Dirt enters a pool robot's basket through a slot low in one wall and must not fall out again when the pump stops. Design the non-return closure, 20,000 a year.

Datum: middle of the basket rim's top, z up, slotted wall toward −x. That wall is 2.8 mm thick and slopes inward at about 45° between z −98 and −134. The slot spans y ±74 and z −109 to −126. Above it, four 3.6 mm holes run horizontally at z −104, y ±21 and ±63. The opposite wall's inside is at x 28.

Water comes in at 7.5 m³/h and must open the closure easily. Leaves must still pass behind it. It then shuts by itself under up to 1 kg of wet dirt, in chlorinated water.

A flap laid on the inside of the sloping wall needs no separate spring. Its plate weighs only about 2 g in water, so it is mainly the hinge, moulded in the shut position, that brings it back. Dirt then lies on the slope and presses it shut. Silicone stays supple in chlorinated water, and one pressing forms hinge, plate and fixings together.

The top strip is 1.5 mm thick and bends as the hinge. Below z −110 the plate is 3 mm thick, so dirt does not push it through the slot. It overlaps the slot by 5 mm at each end and by 2 mm of height below. When the stream lifts it, about 16 mm stays open to the far wall for leaves.

Four 3.5 mm pegs pull through the wall's holes. Their barbs are 4.9 mm across and hold behind the wall. The pegs point along the horizontal holes, not square to the sloping plate. The barbs are soft enough to strip from the mould.

Without tails the pegs could not be pulled through. Each barb's tip reaches only 3 mm ahead of its back, and the hole is 4 mm long through the sloping wall, so nothing would show outside to grip; pushed from inside, so soft a peg buckles. Each tip therefore has a tail 2.2 mm thick and 15 mm long. About 9 mm of it stands outside when the barb meets the hole, and it is cut off flush with the tip once the barb is through.

CAD program (OpenSCAD, mm):

```openscad
// Inlet flap. It lies inside the basket's sloping wall, above the sump. The stream bends its thin top, and its plate swings 16 clear of the far wall

$fn = 96;

PEG_D = 3.5;
PEG_TAIL = 15;  // to pull the peg by; cut off flush once the barb is through
FLAP_T = 1.5;
BASKET_WALL = 2.8;
BASKET_SLOPE = [[-32, -98], [5, -134]];  // the outer side of the sloping wall, (x, z)
INLET_Y = 74;
INLET_TOP = -109;
INLET_LOW = -126;
INLET_PEG_Z = -104;
INLET_PEGS = [-63, -21, 21, 63];
INLET_FLAP_T = 3;

// Where the sloping wall's outer side, moved inwards by inset, lies at depth z.
function basket_wall(z, inset = 0) =
    let (a = BASKET_SLOPE[0], run = BASKET_SLOPE[1] - a)
    a[0] + run[0] * (z - a[1]) / run[1] + inset * norm(run) / abs(run[1]);

// A point of the flap, t from the wall's inner side.
function face(z, t = 0) = [basket_wall(z, BASKET_WALL + t), z];

// A pull-through peg from z = 0 up, with its barb behind a wall of grip, and a tail.
module peg(grip) {
    rotate_extrude()
        polygon([
            [0, -0.5],
            [PEG_D / 2, -0.5],
            [PEG_D / 2, grip],
            [PEG_D / 2 + 0.7, grip],
            [PEG_D / 2 + 0.7, grip + 0.5],
            [1.1, grip + 3],
            [1.1, grip + 3 + PEG_TAIL],
            [0, grip + 3 + PEG_TAIL]
        ]);
}

top = INLET_PEG_Z + 4;
knee = INLET_TOP - 1;
low = INLET_LOW - 2;
root = face(INLET_PEG_Z, FLAP_T / 2)[0];

module flap() {
    rotate([90, 0, 0])
        linear_extrude(height = 2 * (INLET_Y + 5), center = true)
            polygon([
                face(top),
                face(low),
                face(low + 2, INLET_FLAP_T),
                face(knee, INLET_FLAP_T),
                face(knee + 0.5, FLAP_T),
                face(top, FLAP_T)
            ]);
    for (y = INLET_PEGS)
        translate([root, y, INLET_PEG_Z])
            rotate([0, -90, 0])
                peg(root - basket_wall(INLET_PEG_Z + PEG_D / 2 + 0.6));
}

flap();
```
